At each end of a motor's stack the coil heads of two phases lie ring inside ring, and something must part them electrically at 155 °C on a 600 V supply. The rings meet 77.4 mm from the motor's axis and fill the height from 9.5 to 20 mm above the stack's end face; no more than 0.3 mm may be spent between them. The inner ring has two breaks of about 40° each without heads, the piece goes in along the axis once the outer ring is in place, and 40,000 are needed a year.

The gap between the two rings is a thin cylinder, so a curled strip fills it. A punched ring would waste most of its sheet, and a moulded one could hardly be this thin. I die-cut the strip from 0.25 mm DMD, a PET laminate rated for 155 °C.

It is 10.5 mm wide, the full height of the heads, from 9.5 to 20 mm. Curled, its inner face lies at 77.25 mm radius, which needs a strip about 485 mm long. That leaves its ends 1.3 mm apart. They don't overlap, because two layers would take 0.5 mm where only 0.3 is free. The open joint is turned into one of the inner ring's breaks, where no two heads face each other.

The model, in build123d:

```python
"""Outer phase separator. A curled strip between the heads of two phases.

Z is the motor's axis; Z = 0 is the strip's edge nearest the stack, 9.5 mm above the stack's end face.
"""

from build123d import *

FILM_T = 0.25
TIER_R = 63
TIER_W = 7
HEAD_FROM = 9.5
HEAD_TO = 20
TIER_PITCH = TIER_W + FILM_T
SEPARATOR_W, SEPARATOR_GAP = HEAD_TO - HEAD_FROM, 1


def outline(corners, plane=Plane.XY):
    """A polygon of (u, v) corners; a third number rounds that corner."""
    points = [corner[:2] for corner in corners]
    clockwise = sum(a[0] * b[1] - a[1] * b[0] for a, b in zip(points, points[1:] + points[:1])) < 0
    with BuildSketch(plane) as sketch:
        Polygon(*(points[::-1] if clockwise else points), align=None)
        for u, v, *radius in corners:
            if radius:
                fillet(sketch.vertices().sort_by_distance((u, v, 0))[0], radius[0])
    return sketch.sketch


def half_section(*corners):
    """(radius, z) corners, to be revolved about Z."""
    return outline(corners, Plane.XZ)


def ring_section(inner_d, outer_d, z0, z1):
    return half_section((inner_d / 2, z0), (outer_d / 2, z0), (outer_d / 2, z1), (inner_d / 2, z1))


def separator_radius(tier):
    return TIER_R + tier * TIER_PITCH + TIER_W


tier = 1

r = separator_radius(tier)
with BuildPart() as separator:
    revolve(ring_section(2 * r, 2 * (r + FILM_T), 0, SEPARATOR_W), Axis.Z, 360 - SEPARATOR_GAP)

result = separator.part
```
